We need 900 caps a year to close the big ends of a plunger pump's connecting rods. Take the crank pin's axis as datum; the joint with the rod lies in its plane.

The pin is 48 mm across and 32 mm long between webs, with 3 mm fillets. The half shell is 52 mm outside and 26 mm wide. It has a 4 mm oil hole at mid-arc, and a 4 mm lug at the joint, 25.5 mm from the axis and 8 mm off the middle. The rod is 31.6 mm wide and has M8 threads 33 mm to either side of the axis. They take 40 mm socket screws, of which at least 12 mm must engage. Hollow dowels, 10 mm across and 8 mm long, sit half in the rod.

The pump's thrust goes into the rod. The cap sees only the return pull, at most 2 kN, 20 times a second, in splashed oil. The bore must stay round across the joint.

A round bore across a joint can't come from two pieces finished apart. The cap is cast in ductile iron and its joint face milled. Then it is bolted to its own rod, and the two are faced, bored and honed as one and stay a pair.

The load is light, so the neighbours set the sizes. The crown is about 6.5 mm thick round the 52 mm bore. Recesses of 55 mm, 2 mm deep, clear the pin's fillets, which reach 54 mm at the webs.

The screw seats stand 22 mm from the joint, which leaves 18 mm of screw in the rod, about 13.5 mm of it in thread past the dowel. Their 14 mm spot faces just clear the round crown. The screw holes are 9 mm, as the hollow dowels do the locating, in sockets 10 mm across and 4.5 mm deep. A 4 mm hole through the crown lets splashed oil reach the shell.

The part in CadQuery (millimetres):

```python
"""Rod cap."""

import cadquery as cq

DRAFT = 1.5
M8 = (8, 1.25, 6.8)
CLEAR = {M8: 9}
SPOT = {M8: 14}
PIN = 48
PIN_FILLET = 3
BIG_END = 52
BIG_W = 31.6
ROD_BOLT, CAP_GRIP, ROD_BOSS, ROD_STOCK = 33, 22, 24, 1.5
SLEEVE = 10
SLEEVE_DEPTH = 4.5
OIL_HOLE = 4
BIG_RELIEF = (PIN + 2 * PIN_FILLET + 1, 2)  # clear of the fillets of the crank pin
LUG, LUG_AT = (4, 4), (0, BIG_END / 2 - 0.5, 8)  # notch for the lug of a bearing shell


def post(d, height):
    """A round boss on z = 0, d across at its top."""
    top = cq.Workplane("XY", origin=(0, 0, height)).circle(d / 2)
    return top.extrude(-height, taper=-DRAFT)


def big_end_half():
    """Upper half of the cast big end that rod and cap share."""
    outline = cq.Sketch().rect(2 * ROD_BOSS, 2 * ROD_BOLT + 16).vertices().fillet(4)
    bosses = cq.Workplane("XY").placeSketch(outline).extrude(9, taper=3)
    return post(BIG_END + 13, BIG_W / 2 + ROD_STOCK).union(bosses)


def cap_casting():
    return big_end_half().mirror("XY", union=True)


def rod_bolts(x, d, depth):
    """Cylinders on the axes of the two rod bolts, from x toward +x."""
    return (
        cq.Workplane("YZ", origin=(x, 0, 0))
        .pushPoints([(-ROD_BOLT, 0), (ROD_BOLT, 0)])
        .circle(d / 2)
        .extrude(depth)
    )


# bolted to its rod, then faced, bored and honed with it; the two stay a numbered pair
cap = cap_casting().intersect(
    cq.Workplane("XY").box(200, 200, BIG_W, centered=(False, True, True))
)
cap = cap.cut(cq.Workplane("XY").circle(BIG_END / 2).extrude(BIG_W / 2, both=True))

relief_d, relief_depth = BIG_RELIEF
relief = (
    cq.Workplane("XY", origin=(0, 0, BIG_W / 2))
    .circle(relief_d / 2)
    .extrude(-relief_depth)
)
cap = cap.cut(relief).cut(relief.mirror("XY"))

cap = (
    cap.cut(rod_bolts(CAP_GRIP, SPOT[M8], 10))
    .cut(rod_bolts(0, CLEAR[M8], CAP_GRIP))
    .cut(rod_bolts(0, SLEEVE, SLEEVE_DEPTH))
)

big_end_oil = (
    cq.Workplane("YZ", origin=(BIG_END / 2 + 7, 0, 0))
    .circle(OIL_HOLE / 2)
    .extrude(-10)
)
lug_d, lug_depth = LUG
lug_notch = cq.Workplane("YZ", origin=LUG_AT).circle(lug_d / 2).extrude(lug_depth)
cap = cap.cut(big_end_oil).cut(lug_notch)

result = cap
```
